Exhaust from a wafer reactor gathers in a bent pipe and drops into a dust trap below. This short piece is the way down, and the joint at which reactor and trap are parted for service.

The datum is the point on the pipe's axis above the trap's centre. There the pipe runs level. It is stainless, 76 mm outside and 70 mm inside, with a 60 mm opening in its underside.

The trap ends in an upward ISO-K63 flange. The matching face of our joint lies 100 mm below the datum. A centring ring with a 69.7 mm lip goes between the flanges, and a two-part clamp for 95 mm rims is put on from the sides.

Inside are hydrogen, ammonia and dust, from 100 to 700 mbar and down to vacuum; outside is air at 1 bar. No ledge should catch dust. Each system has two reactors with one nozzle each: 40 a year.

One end must be a standard flange and the other must fit a round pipe from below. So the nozzle is turned from thick 316L tube, and a five-axis mill then cuts the upper end to a saddle of 76 mm diameter. The saddle follows the pipe's outside, and the seam can be welded all round from outside. The piece is electropolished after welding.

The bore is 70 mm from end to end. It is wider than the 60 mm opening above it, so falling dust meets no ledge, and its mouth also centres the ring's lip.

The flange is 95 mm across and 12 mm thick, with the standard's claw groove in its back. From there to the pipe's underside 100 - 12 - 38 = 50 mm are free for the clamp.

Above the flange the wall is 3 mm, like the pipe's. Under vacuum it bears only 0.101 x 38 / 3 = 1.3 MPa.

CAD program (build123d, mm):

```python
"""Exhaust nozzle. z points up, and the datum on the pipe's axis lies at (0, 0, 860); the pipe runs along y."""

from functools import cache
from build123d import *

ISO_K = {63: (95, 70, 76), 100: (130, 102, 108)}  # flange, recess, pipe
BOW_Z = (980, 860)
EXHAUST_Z = 760
ADD = Mode.ADD
CUT = Mode.SUBTRACT
ACROSS = {"X": Plane.YZ, "Y": Plane.XZ, "Z": Plane.XY}  # sketches are drawn in (y, z), (x, z) and (x, y)


def push(sketch, start, end, axis="Z", mode=ADD):
    """Extrudes a flat sketch from start to end along an axis."""
    sense = -1 if axis == "Y" else 1
    plane = ACROSS[axis].offset(sense * start)
    extrude([plane * face for face in sketch.faces()], amount=sense * (end - start), dir=plane.z_dir, mode=mode)


def boss(d, start, end, at=((0, 0),), axis="Z", mode=ADD):
    with BuildSketch(mode=Mode.PRIVATE) as circles:
        with Locations(*at):
            Circle(d / 2)
    push(circles.sketch, start, end, axis, mode)


def bore(d, start, end, at=((0, 0),), axis="Z"):
    if at:
        boss(d, start, end, at, axis, CUT)


def turned(*profile, mode=ADD):
    """Revolves a profile of (diameter, z) about z."""
    revolve(Face(Wire.make_polygon([(d / 2, 0, z) for d, z in profile])), Axis.Z, mode=mode)


def iso_k_nozzle(size, face, end):
    """An ISO-K flange with its claw groove, on a pipe that runs from its face to 'end'."""
    (d, recess, pipe), s, length = ISO_K[size], 1 if end > face else -1, abs(end - face)
    profile = [(recess, 0), (d, 0), (d, 12), (d - 5, 12), (d - 5, 10), (d - 15, 10), (d - 15, 12), (pipe, 12), (pipe, length), (recess, length)]
    with BuildPart() as nozzle:
        turned(*[(across, face + s * z) for across, z in profile])
    return nozzle.part


@cache
def make_exhaust_nozzle():
    pipe = ISO_K[63][2]
    with BuildPart() as nozzle:
        add(iso_k_nozzle(63, EXHAUST_Z, BOW_Z[1] - 12))  # ISO-K63
        bore(pipe, -pipe, pipe, [(0, BOW_Z[1])], "Y")  # saddle
    return nozzle.part


result = make_exhaust_nozzle()
```
